Silica gel, 720 g of it at about 0.75 kg per litre, dries the air in a glass cabinet and needs an open vessel on the cabinet's floor pane, spread no deeper than 20 mm. Heights count from that pane. Up to 3 mm, frame lips leave 244 mm across and 291 mm front to back; above them the room is 262 x 311 mm, and the lowest shelf rails hang at 83 mm. The user lifts the full vessel over a 14 mm sill at the front and puts it in an oven at 120 °C to renew the gel. It must stand flat on the glass. Yearly need: 1,000.

The gel fills 0.96 litre. Over an inner floor of about 228 x 278 mm it lies 15 mm deep, so a shallow tray is enough. At 30 mm high it keeps the grains in when carried.

Glass-filled PBT stays stiff at 120 °C and takes up little water. Injection moulding gives the whole form in one shot, with an even 2.4 mm wall.

The sides slope by 10°, which frees the tray from its mould and suits the room. At the height of the frame's lips it measures 234 x 284 mm, with at least 3.7 mm to spare on every side. At the top it widens to 247 x 297 mm, including a rim that stands out 2 mm.

The bottom edges are rounded, 4.8 mm outside and 2.4 mm inside, which keeps the wall even round the bend. A recess under the middle, 12 mm wide and 0.5 mm deep, keeps the sprue's stub off the glass.

The part in build123d (millimetres):

```python
"""Tray."""

from math import radians, tan
from build123d import *

TRAY_W, TRAY_D, TRAY_H, TRAY_T, TRAY_R, TRAY_RIM, TRAY_DRAFT = 247, 297, 30, 2.4, 10, 2, 10
SPRUE_RECESS, SPRUE_RECESS_D = 12, 0.5  # under the tray


def basin(inset, bottom, top):
    """The tray's tapered form between two heights, inset from its rim's edge."""
    inset += (TRAY_H - top) * tan(radians(TRAY_DRAFT))
    with BuildPart() as form:
        with BuildSketch(Plane.XY.offset(top)):
            RectangleRounded(TRAY_W - 2 * inset, TRAY_D - 2 * inset, TRAY_R + TRAY_RIM + TRAY_T - inset)
        extrude(amount=bottom - top, taper=TRAY_DRAFT)
        fillet(form.edges().group_by(Axis.Z)[0], 2 * TRAY_T - bottom)
    return form.part


with BuildPart() as tray:
    add(basin(TRAY_RIM, 0, TRAY_H))
    with BuildSketch(Plane.XY.offset(TRAY_H)):
        RectangleRounded(TRAY_W, TRAY_D, TRAY_R + TRAY_RIM + TRAY_T)
    extrude(amount=-TRAY_T, taper=TRAY_DRAFT)
    fillet(tray.faces().filter_by(Plane.XY).sort_by(Axis.Z)[1].inner_wires()[0].edges(), TRAY_T / 3)
    add(basin(TRAY_RIM + TRAY_T, TRAY_T, TRAY_H), mode=Mode.SUBTRACT)
    Cylinder(SPRUE_RECESS / 2, 2 * SPRUE_RECESS_D, mode=Mode.SUBTRACT)

result = tray.part
```
